A toy quadcopter holds its height with a pressure sensor under its top cover. Gusts from the rotors and light on the sensor's port both disturb the reading. This part shields the sensor while letting slow changes of pressure through.

- The sensor is 2.5 × 2.0 mm, with its port in the top face.
- The cover's seat is 1.05 mm above that face. It is a cross of two bars, each 4.0 mm long and 1.05 mm wide, centred over the sensor.
- The part must stay with the cover when it is lifted off, and must never be glued to the port.
- It must touch both faces in spite of moulding tolerances, without straining the sensor's solder joints.
- 200,000 pieces a year.

Open-cell foam does the job: air seeps through it slowly, while gusts and light are damped. It is blanked from self-adhesive strip on a steel-rule die, with the sticky side toward the cover and the bare side on the port.

The pad is 4.0 mm square, so it overhangs the sensor by 0.75 mm at the ends and 1.0 mm at the sides and still covers it if stuck on slightly off centre. At 1.5 mm thick it is squeezed by 0.45 mm, or 30%, in the 1.05 mm gap. That takes up a few tenths of tolerance and presses only lightly on the sensor. The corners have a 0.5 mm radius.

CAD program (FreeCAD, mm):

```python
"""Barometer foam. Open-cell pad that keeps light and the propellers' wash from the barometer. It sticks to the canopy; its bare face lies on the port."""

import FreeCAD as App
import Part
from FreeCAD import Vector

FOAM_SIZE = 4.0
FOAM_T = 1.5

foam = Part.makeBox(FOAM_SIZE, FOAM_SIZE, FOAM_T, Vector(-FOAM_SIZE / 2, -FOAM_SIZE / 2, 0))
upright = [e for e in foam.Edges if e.BoundBox.ZLength > FOAM_T / 2]
foam = foam.makeFillet(0.5, upright)

result = foam
Part.show(result)
```
